Each arm of our drone folds sideways at a joint. You have the outer half, which carries a 30 mm carbon tube. Let x run outward along the arm's axis, from the fold pin; the pin is vertical, 6 mm thick and at y = -27.

The inner half offers a slot for your pivot, 20.2 mm high at y = -9 and 20.6 mm at the pin, and an end ring, 36 to 42 mm in diameter, at x = 28. That ring is a shallow V, hollow in the middle: it rises outward by 2 degrees above and below the axis, and its valley runs along y. The carbon tube starts at x = 33. A lock sleeve with a 42.2 mm bore slides over your part. Its 45 degree inner cone pulls toward the pin, and is 41.8 mm across at x = 65 when locked. Undone, it travels 20 mm outward, where a screw tip (3 mm thick, at x = 36.5 when locked, 19.3 mm from the axis) must be stopped. A 39 x 2 mm O-ring should drag in the sleeve. A plug of 21 x 10.5 mm passes through the joint. Full thrust puts 37 N m on the end ring. Wet, outdoors; 9,000 a year.

The moment should cross the joint at the full diameter, not through the pivot. So the part is a round body whose V face butts on the inner half, with a collar of 41.8 mm behind which the sleeve's cone pulls. The collar starts at x = 58, where it stops the screw tip after 20 mm, and carries the O-ring's groove.

I mould it in glass-filled nylon, with a slide for the tube's seat. The seat is 46 mm deep. Six ribs centre the tube and leave room for glue round it, and four 3 mm rivets on flats at x = 42 set its angle and back up the bond. Their heads stay below the screw tip's path.

The tongue to the pin is 20 mm high, to fill the slot with 0.2 to 0.6 mm to spare, and cored from both sides to keep it from sinking. It leaves the 28 mm passage open on one side, so the plug gets by. The eye and rivet holes are drilled in one jig, so the rivets set the tube's angle true to the pin.

CAD program (CadQuery, mm):

```python
"""Outer hinge. Bonded and riveted on the carbon tube. Its tongue swings on the fold pin, and the lock sleeve pulls on the cone behind its collar."""

import math
import cadquery as cq

DRAFT = 1
OUTER_TUBE_D = 30
FOLD_Y = -27
FOLD_HOLE = 6.1
HINGE_D = 46
HINGE_FACE = 28
HINGE_VEE = 2  # the two halves butt in a shallow V, which keys them
EYE_D = 14
TONGUE_H, TONGUE_INNER, TONGUE_OUTER, FLANGE_END = 20, -9, -18.2, 34
RIVET_ANGLES = (45, 135, 225, 315)
RIVET_D = 3
TUBE_RIVET_X = 42
TUBE_RIVET_SEAT = 17.2
RIVET_FLAT_L = 6
LOCK_FREE = 20
LOCK_STOP_X = 36.5
LOCK_COLLAR_D, LOCK_COLLAR = 41.8, (LOCK_STOP_X + 1.5 + LOCK_FREE, 65)  # the sleeve pulls on the 45 degree cone at its end
DRAG_RING_X, DRAG_RING_BORE, DRAG_RING_CORD = 62.3, 39, 2
SOCKET_D, SOCKET_FLOOR, SOCKET_END, SOCKET_RIBS = 36, 33, 79, 6


def tan(degrees):
    return math.tan(math.radians(degrees))


def polar(radius, degrees):
    return radius * math.cos(math.radians(degrees)), radius * math.sin(math.radians(degrees))


def revolved(profile):
    """Revolves an outline of (x, radius) about X."""
    return cq.Workplane("XZ").polyline(profile).close().revolve(360, (0, 0, 0), (1, 0, 0))


def cut_butt_face(part, far):
    """Takes off the part all that lies between the V of the fold's parting and x = far."""
    wing = HINGE_FACE + HINGE_D * tan(HINGE_VEE)
    vee = [(HINGE_FACE, 0), (wing, HINGE_D), (far, HINGE_D), (far, -HINGE_D), (wing, -HINGE_D)]
    return part.cut(cq.Workplane("XZ").polyline(vee).close().extrude(HINGE_D, both=True))


def socket_bore():
    """The carbon tube's seat, whose ribs centre it in the glue, and the way through its floor, which passes an XT90 plug beside the tongue."""
    radius = OUTER_TUBE_D / 2 + 0.05
    beside_tongue = cq.Plane(origin=(HINGE_FACE, TONGUE_INNER + 0.7, 0), xDir=(1, -tan(DRAFT), 0), normal=(tan(DRAFT), 1, 0))
    bore = revolved([(HINGE_FACE, 0), (HINGE_FACE, 14), (SOCKET_FLOOR, 14.1), (SOCKET_FLOOR, 0)])
    bore = bore.intersect(cq.Workplane(beside_tongue).rect(60, 60).extrude(40))
    bore = bore.union(revolved([(SOCKET_FLOOR, 0), (SOCKET_FLOOR, radius), (SOCKET_END, radius + 0.45), (SOCKET_END, 0)]))
    rib = (
        cq.Workplane("XZ")
        .polyline([(SOCKET_FLOOR + 6, radius + 0.01), (SOCKET_END - 3, radius + 0.01), (SOCKET_END - 0.5, radius + 0.6), (SOCKET_FLOOR + 6, radius + 0.6)])
        .close()
        .extrude(0.8, both=True)
    )
    for k in range(SOCKET_RIBS):
        bore = bore.cut(rib.rotate((0, 0, 0), (1, 0, 0), 360 * k / SOCKET_RIBS))
    coring = (
        cq.Workplane(cq.Plane(origin=(SOCKET_FLOOR, -12.4, 0), xDir=(0, 0, 1), normal=(-1, 0, 0)))
        .slot2D(12, 3.4)
        .extrude(SOCKET_FLOOR - HINGE_FACE - 0.8, taper=DRAFT)
    )
    return bore.union(coring)


body, collar, (start, end) = SOCKET_D / 2, LOCK_COLLAR_D / 2, LOCK_COLLAR
floor, half = DRAG_RING_BORE / 2 + 0.1, 0.65 * DRAG_RING_CORD
groove = [(DRAG_RING_X - half - 0.2, collar), (DRAG_RING_X - half, floor), (DRAG_RING_X + half, floor), (DRAG_RING_X + half + 0.2, collar)]
hinge = revolved([(HINGE_FACE, 0), (HINGE_FACE, collar), (HINGE_FACE + 2.6, collar), (HINGE_FACE + 4, 19.5), (FLANGE_END, 19.4), (FLANGE_END + 2, body), (start, body), (start + 0.3, collar), *groove,
                  (end, collar), (end + collar - body, body), (SOCKET_END - 1, body), (SOCKET_END, body - 1), (SOCKET_END, 0)])
hinge = cut_butt_face(hinge, 0)

# rivet seats and holes
for angle in RIVET_ANGLES:
    way = cq.Plane(origin=(TUBE_RIVET_X, 0, 0), xDir=(1, 0, 0), normal=(0, *polar(1, angle)))
    flat = cq.Workplane(way).workplane(offset=TUBE_RIVET_SEAT).rect(RIVET_FLAT_L, 2 * RIVET_FLAT_L).extrude(1, taper=-45)
    hole = cq.Workplane(way).workplane(offset=10).circle((RIVET_D + 0.1) / 2).extrude(20)
    hinge = hinge.cut(flat).cut(hole)

# tongue, drafted to both sides of the parting, with sharp inner corners below it
tongue = (
    cq.Sketch()
    .push([(0, FOLD_Y)])
    .circle(EYE_D / 2)
    .reset()
    .polygon([(-6, FOLD_Y + 2), (6, FOLD_Y + 2), (10, TONGUE_OUTER), (HINGE_FACE + 2, TONGUE_OUTER), (HINGE_FACE + 2, TONGUE_INNER), (1, TONGUE_INNER), (-6, FOLD_Y + 2)])
    .clean()
)
upper = cq.Workplane("XY").placeSketch(tongue).extrude(TONGUE_H / 2, taper=DRAFT)
outline = tongue.wires().val()
inset = outline.offset2D(-TONGUE_H / 2 * tan(DRAFT), "intersection")[0]
lower = cq.Solid.makeLoft([outline, inset.moved(cq.Location(cq.Vector(0, 0, -TONGUE_H / 2)))])
hinge = hinge.union(upper).union(cq.Workplane(obj=lower))

# pockets in both sides of the tongue
plan = (
    cq.Sketch()
    .polygon([(-0.8, -20.3), (4.9, -21), (7.3, -16), (7.3, -12.2), (3, -12.2), (-0.8, -20.3)])
    .vertices()
    .fillet(1)
)
slot = (
    cq.Workplane("XY", origin=(18.5, (TONGUE_INNER + TONGUE_OUTER) / 2, 1.5))
    .slot2D(17, 2.6)
    .extrude(TONGUE_H / 2, taper=-DRAFT)
)
pocket = cq.Workplane("XY", origin=(0, 0, 1.5)).placeSketch(plan).extrude(TONGUE_H / 2, taper=-DRAFT)
for tool in (slot, pocket):
    hinge = hinge.cut(tool).cut(tool.mirror("XY"))

hinge = hinge.cut(socket_bore())
hinge = hinge.cut(cq.Workplane("XY").center(0, FOLD_Y).circle(FOLD_HOLE / 2).extrude(TONGUE_H, both=True))

result = hinge
```
